Condensed propane leaves a chiller's condenser at its lower front corner and must reach a filter drier lying on the chassis floor. Design the connection between them.

Coordinates run right from the centreline, back from the cabinet front and up from the bench, in mm.
- Condenser outlet: mouth at (77, 41, 32.5), facing right; bore 8.1, depth 6.
- Drier inlet: mouth at (72, 130, 28.2), facing the front; bore 8.1, depth 9.
- The condenser's casing fills x up to 65, back to y = 100.
- Chassis: floor at z = 17.5, side rim with its inner face at x = 96.5.
- Another tube, 8 mm thick, passes overhead at z = 45.
- Both ends are fixed to the same chassis and are torch brazed.
- Pressure 25 bar at most. 400 a year.

Neither end moves, so this line can be short. It is annealed copper tube, 8 × 0.7 mm, which leaves 0.05 mm all round in both sockets for the brazing alloy.

From the condenser it runs out to x = 90.5 and turns back. There it is 2 mm inside the chassis rim. It then slants inward by 18.5 mm and down by 4.3 mm to line up with the drier, passing the casing's rear corner with about 8.5 mm to spare. A last slight bend brings it straight into the drier.

All three bends have a 12.5 mm radius, so a CNC bender makes them on one former. About 19 mm stays straight between the first two for the clamp. At the condenser 7 mm is straight, just more than the socket's depth.

At 25 bar the wall sees 2.5 × 6.6 / (2 × 0.7) = 12 MPa.

CAD program (CadQuery, mm):

```python
"""Liquid line."""

import math
import cadquery as cq

T, CHASSIS_T = 1, 1.5  # panels and chassis, each bent to an inside radius of its thickness
FOOT_H = 15
BASE_Z = FOOT_H + T
FLOOR_Z = BASE_Z + CHASSIS_T
TUBE_PITCH = 25
TUBES = 10
ROW_PITCH = TUBE_PITCH * math.sin(math.radians(60))
ROWS = [[(41 + row * ROW_PITCH, 32.5 + (k + row / 2) * TUBE_PITCH) for k in range(TUBES)] for row in (0, 1)]
CASING_X = 65
MOUTH_X, MOUTH_DEEP = CASING_X + 12, 6  # the hairpins' sockets stand clear of tube plate and fins, for the torch
LINE_D, LINE_WALL, LINE_R, LINE_X, SOCKET = 8, 0.7, TUBE_PITCH / 2, 90.5, 9
DRIER_X = 72
DRIER_Y = 130
DRIER_D = 19
CLIP_T = 1.2
DRIER_Z = FLOOR_Z + CLIP_T + DRIER_D / 2
LIQUID_Y, LIQUID_Z = ROWS[0][0]
LIQUID = [(MOUTH_X - MOUTH_DEEP, LIQUID_Y, LIQUID_Z), (LINE_X, LIQUID_Y, LIQUID_Z), (LINE_X, 75, LIQUID_Z), (DRIER_X, 115, DRIER_Z), (DRIER_X, DRIER_Y + SOCKET, DRIER_Z)]
points = LIQUID
d = LINE_D
wall = LINE_WALL
radius = LINE_R

path = cq.Wire.makePolygon([cq.Vector(*p) for p in points]).fillet(radius)
pipe = (
    cq.Workplane("YZ", origin=points[0])
    .circle(d / 2)
    .circle(d / 2 - wall)
    .sweep(cq.Workplane(obj=path))
)

result = pipe
```
